The front of a spraying drone's body needs a plate that can carry a small camera, and that stays closed for customers who fly without one. It mounts on a flat, upright face, 102 mm wide, with two flush M3 threaded inserts, 4 mm deep, 32 mm either side of the middle; the face extends 15 mm above their line and 37 mm below it. The camera's lead comes out at the middle, where the customer drills the face for it, through an opening of up to 17 x 8 mm, and its mount takes screws 15 or 21 mm either side. The plate sees sun, rain and pesticide mist; 3,000 are needed a year.

Sunlight decides the material: ASA, injection moulded between two plain mould halves. The plate is 88 x 26 mm and 7 mm thick, hollow from behind, with 2 mm walls and face. Its sides lean 5 degrees, so that it leaves the mould easily.

Two bosses carry the screws. Wells 9 mm wide sink the heads and leave 2.5 mm of plastic under them, so an M3 x 6 screw reaches 3.5 mm into the 4 mm insert without bottoming.

The lead's opening is a 17 x 8 mm pocket with a 1.5 mm skin. It stays shut until a camera is fitted. The skin is about as thick as the wall round it and has no thin edge to break along, so a blow could crack the plate: the customer drills it out, as he does the face behind it, and files the opening to the size that the lead needs. Four shallow marks, 1 mm deep, show where to drill for either camera mount and do not break through the face.

CAD program (FreeCAD, mm):

```python
"""Nose plate, lying on its back: z = 0 on the body's face, y = 0 on the line of the inserts, y up."""

import math
import FreeCAD as App
import Part
from FreeCAD import Vector

SIDES = (1, -1)
Z = Vector(0, 0, 1)
NOSE_W = 88
NOSE_H = 26
NOSE_T = 7
NOSE_SCREW_X = 32


def tan(angle):
    return math.tan(math.radians(angle))


def outline(width, height, radius, z, inset=0):
    """A rounded rectangle about the z axis, drawn in by inset all round."""
    x, y, r = width / 2 - inset, height / 2 - inset, radius - inset
    k = r * (1 - math.sqrt(0.5))
    bends = [
        [(x, -y + r), (x - k, -y + k), (x - r, -y)],
        [(-x + r, -y), (-x + k, -y + k), (-x, -y + r)],
        [(-x, y - r), (-x + k, y - k), (-x + r, y)],
        [(x - r, y), (x - k, y - k), (x, y - r)],
    ]
    bends = [[Vector(px, py, z) for px, py in bend] for bend in bends]
    edges = []
    for bend, following in zip(bends, bends[1:] + bends[:1]):
        edges.append(Part.Arc(*bend).toShape())
        edges.append(Part.LineSegment(bend[-1], following[0]).toShape())
    return Part.Wire(edges)


def pad(size, start, end, draft, inset=0):
    """A rounded rectangle (width, height, radius) extruded along z from start to end; it narrows by the draft."""
    narrowing = abs(end - start) * tan(draft)
    return Part.makeLoft([outline(*size, start, inset), outline(*size, end, inset + narrowing)], True, True)


def pin(at, way, d, length, draft):
    """A boss or hole of diameter d at its start; it narrows by the draft."""
    return Part.makeCone(d / 2, d / 2 - length * tan(draft), length, at, way)


plan = (NOSE_W, NOSE_H, 6)
plate = pad(plan, 0, NOSE_T, 5)
plate = plate.makeFillet(1.5, [e for e in plate.Edges if e.CenterOfMass.z > NOSE_T - 0.01])
plate = plate.cut(pad(plan, 0, NOSE_T - 2, 5, 2))

bosses = [pin(Vector(side * NOSE_SCREW_X, 0, 0), Z, 12, NOSE_T - 1, -1) for side in SIDES]
bosses.append(pad((20, 11, 5), 1, NOSE_T - 1, -1))
plate = plate.multiFuse(bosses).removeSplitter()

plate = plate.cut(pad((17, 8, 3.5), NOSE_T, 2.5, 2))  # pocket for the camera's lead; its skin is drilled out
for side in SIDES:
    plate = plate.cut(pin(Vector(side * NOSE_SCREW_X, 0, NOSE_T), -Z, 9, NOSE_T - 2.5, 2))
    plate = plate.cut(Part.makeCylinder(1.7, NOSE_T + 2, Vector(side * NOSE_SCREW_X, 0, -1)))
    for x in (15, 21):
        plate = plate.cut(Part.makeCylinder(1, 1, Vector(side * x, 0, NOSE_T), -Z))  # marks for the camera mount's screws

result = plate
Part.show(result)
```
